The talking jaw is moved by a nut on an upright screw; please design the nut. Datum: the screw's axis, at the height of the jaw's hinge, where the nut stands with the mouth shut. From there it goes down by 9 mm.

The screw is right-hand and has four starts, lead 32 mm, 14 mm over the crests and 10 mm at the root. Along the axis its ridges are 4.16 mm thick at the root and 2.4 mm at the crests. Its flange is 7.6 mm above the datum.

Two jaw arms, 5 mm thick, stand with their inner faces 26 mm to each side. Each has a level slot, 6.5 mm high, through which the nut moves it. Beyond them the head's frame has upright grooves, 6.5 mm wide, from 36 to 39 mm out, which can keep the nut from turning. At stall the nut pushes with 88 N and the screw twists it with up to 1.4 N m. One piece.

One cross-bar can do all three jobs: carry the thread, move both arms and run in the grooves. It is printed solid in ABS, lying flat, so that the layers run along the bar and its pins, which are what bends.

The middle is a boss of 21 mm diameter and 10 mm height, which leaves 2.6 mm to the screw's flange. The thread's grooves are 1.1 mm wider than the screw's ridges and lie 0.28 mm further out. On the sloping flanks that makes 1.3 mm of play along the axis, because printed flanks this steep are rough. About 3.2 mm of wall remains round it.

An 8 mm square bar reaches to 25.7 mm on each side and keeps the nut centred between the arms. From there, 6 mm round pins pass the slots and end 0.3 mm short of the grooves' floors. The twist puts 1.4 / 0.075 = 19 N on each pin's end and the jaw 44 N near its root. Together that is about 12 MPa there, and 15 where the bar meets the boss.

The model, in build123d:

```python
"""Jaw nut."""

import math
from build123d import *

RUN = 0.3  # play a side where printed pieces run
NECK_STARTS = 4
FRAME_IN = 36
JAW_ARM_IN = 26
JAW_LEAD, JAW_ROOT, JAW_CREST, JAW_GROOVE = 32, 5, 7, 3
ADD = Mode.ADD
CUT = Mode.SUBTRACT
X, Y, Z = Vector(1, 0, 0), Vector(0, 1, 0), Vector(0, 0, 1)
UP = (Align.CENTER, Align.CENTER, Align.MIN)


def sin(degrees):
    return math.sin(math.radians(degrees))


def cos(degrees):
    return math.cos(math.radians(degrees))


def frame(origin, z=Z, x=None):
    """A place: its origin, and where its z and x point."""
    z = Vector(z).normalized()
    return Location(Plane(origin, x_dir=x if x is not None else Y if abs(z.X) > 0.9 else X - z * z.X, z_dir=z))


def spot(place, *point):
    return (place * Pos(*point)).position


def on(axis, u, v, w):
    """The point (u, v) of a sketch square to the axis, at w along it."""
    return Vector({"X": (w, u, v), "Y": (u, w, v), "Z": (u, v, w)}[axis])


def block(x0, x1, y0, y1, z0, z1, mode=ADD):
    with Locations(((x0 + x1) / 2, (y0 + y1) / 2, (z0 + z1) / 2)):
        Box(abs(x1 - x0), abs(y1 - y0), abs(z1 - z0), mode=mode)


def rods(axis, centres, d, start, end, mode=ADD):
    """Round posts or holes along an axis."""
    with Locations(*[frame(on(axis, u, v, min(start, end)), on(axis, 0, 0, 1)) for u, v in centres]):
        Cylinder(d / 2, abs(end - start), align=UP, mode=mode)


def rod(axis, d, start, end, u=0, v=0, mode=ADD):
    rods(axis, [(u, v)], d, start, end, mode)


def thread(root, crest, lead, at_root, at_crest, start, halves, starts=1, phase=0):
    """A right-hand trapezoidal thread, so many half turns up from z = start; a ridge faces +x at z = phase."""
    step, span, first, last = lead / starts, 180 / starts, -3, halves * starts + 3
    profile = [(root, -at_root / 2), (crest, -at_crest / 2), (crest, at_crest / 2), (root, at_root / 2), (root, step - at_root / 2)]
    angles = [span * k / 6 for k in range(7)]
    rails = [Edge.make_spline([(r * cos(a), r * sin(a), z + lead * a / 360) for a in angles], [(-r * sin(a), r * cos(a), lead / math.tau) for a in (0, span)],
                              parameters=[math.radians(a) for a in angles], scale=False) for r, z in profile]
    flanks = [Face.make_surface_from_curves(a, b) for a, b in zip(rails, rails[1:])]
    up = lambda k, n: Pos(0, 0, start + k * step / 2) * Rot(0, 0, 360 * (start - phase) / lead + span * (k + 2 * n))
    faces = [up(k, n) * flank for n in range(starts) for k in range(first, last) for flank in flanks]
    for n in range(starts):  # both ends run out to a point, and are cut off square
        for end, free, rail_, beyond in ((first, (first, first + 1), rails[0], -step), (last, (last - 2, last - 1), rails[-1], step)):
            point = Vector(0, 0, start + end * step / 2 + beyond)
            faces += [face for k in free for face in Shell.make_loft([Wire([up(k, n) * rail_]), Vertex(point)], True).faces()]
            faces.append(Face(Wire.make_polygon([*(spot(up(end, n), r, 0, z) for r, z in profile), point])))
    return Solid(Shell(faces)).fix() & Solid.make_cylinder(2 * crest, halves * lead / 2, Plane.XY.offset(start))


def steep_thread(root, crest, lead, start, halves, play=0.0):
    """Four starts; play is added to the ridges' thickness along the axis, and a quarter of it to their radii."""
    step = lead / NECK_STARTS
    return thread(root + play / 4, crest + play / 4, lead, 0.52 * step + play, 0.3 * step + play, start, halves, NECK_STARTS)


with BuildPart() as nut:
    rod("Z", 21, -5, 5)
    block(-JAW_ARM_IN + RUN, JAW_ARM_IN - RUN, -4, 4, -4, 4)
    rod("X", 6, -FRAME_IN - JAW_GROOVE + RUN, FRAME_IN + JAW_GROOVE - RUN)
    add(steep_thread(JAW_ROOT, JAW_CREST, JAW_LEAD, -8, 1, 1.1), mode=CUT)

result = nut.part
```
